The high-voltage cell of an outdoor kiosk is closed by a single door, and this is its outer skin, carried by a welded frame of 25 mm square tubes along all four edges. The opening is 810 mm wide; below its head, the top of the base lies 1895 mm down and 36 mm behind the wall's face, and the door should hang over it to shed rain. Hinges with 4 mm leaves sit in the gap on the right, and a key lock behind the skin has its 18 mm keyway 90 mm from the opening's left side and 987 mm below the head. To lock the door, a hand pushes its left edge against the seals with about 140 N on a handle fixed to the skin; 200 doors are needed a year.

With a tube frame behind every edge, the skin needs no folds of its own. It is a flat plate of S235, 2.28 mm thick, laser-cut, and can be welded to the frame and painted with it.

- **Width:** 802 mm in the 810 mm opening. The 4 mm left on the right is just the thickness of the hinge leaves, and the left side has the same.
- **Height:** 1926 mm, starting 4 mm below the head. The foot then hangs 35 mm below the top of the base, so rain that runs down the door drips off outside the floor.
- **Keyhole:** 18 mm, the size of the lock's keyway, 86 mm from the left edge and 20 mm below the middle.

It is the only hole. Handle and lock are welded on, which leaves no screw heads outside and no further way in for water.

CAD program (build123d, mm):

```python
"""HV door. The origin is the middle of its outer face; seen from outside, x points right, y inward and z up."""

from collections import namedtuple
from build123d import *

X, Y, Z = Vector(1, 0, 0), Vector(0, 1, 0), Vector(0, 0, 1)
UP = (Align.CENTER, Align.CENTER, Align.MIN)
CUT = Mode.SUBTRACT
SKIN = 2.28
WIDTH, DEPTH = 2100, 2250
HALF = WIDTH / 2
POST = 85
MULLION = 60
HEAD_Z = 2075
LV_WALL, HV_WALL = 455, 1325  # the two partitions
SIDE_OPENING = HV_WALL - LV_WALL - MULLION
HV_DOOR_Y = DEPTH - POST - SIDE_OPENING / 2
GAP = 4
DOOR_Z0, DOOR_Z1 = 145, HEAD_Z - GAP
DOOR_H, DOOR_Z = DOOR_Z1 - DOOR_Z0, (DOOR_Z0 + DOOR_Z1) / 2
HV_DOOR_W = SIDE_OPENING - 2 * GAP
Hinge = namedtuple("Hinge", "name d long pin leaf")
GATE_HINGE = Hinge("Gate hinge", 16, 110, 9, 22)
KEY_D, KEY_EDGE, KEY_DROP = 18, 86, 20
Door = namedtuple("Door", "name middle yaw width hand opened widest hinge spread bolted", defaults=[GATE_HINGE, 672, False])
HV_DOOR = Door("HV door", (HALF, HV_DOOR_Y, DOOR_Z), 90, HV_DOOR_W, 1, 66, 190)


def at(point, z=Z, x=None):
    """The place at point whose own z, and x if given, lie along these ways."""
    return Location(Plane(point, x_dir=x or (Y if abs(z.X) > 0.9 else X), z_dir=z))


def block(x0, x1, y0, y1, z0, z1, mode=Mode.ADD):
    with Locations(((x0 + x1) / 2, (y0 + y1) / 2, (z0 + z1) / 2)):
        Box(abs(x1 - x0), abs(y1 - y0), abs(z1 - z0), mode=mode)


def bosses(points, way, d, long, mode=Mode.ADD):
    with Locations(*[at(p, way) for p in points]):
        Cylinder(d / 2, long, align=UP, mode=mode)


def holes(points, way, d, deep):
    bosses(points, way, d, deep, CUT)


door = HV_DOOR

with BuildPart() as part:
    block(-door.width / 2, door.width / 2, 0, SKIN, -DOOR_H / 2, DOOR_H / 2)
    if not door.bolted:
        holes([(door.hand * (KEY_EDGE - door.width / 2), 0, -KEY_DROP)], Y, KEY_D, SKIN)

result = part.part
```
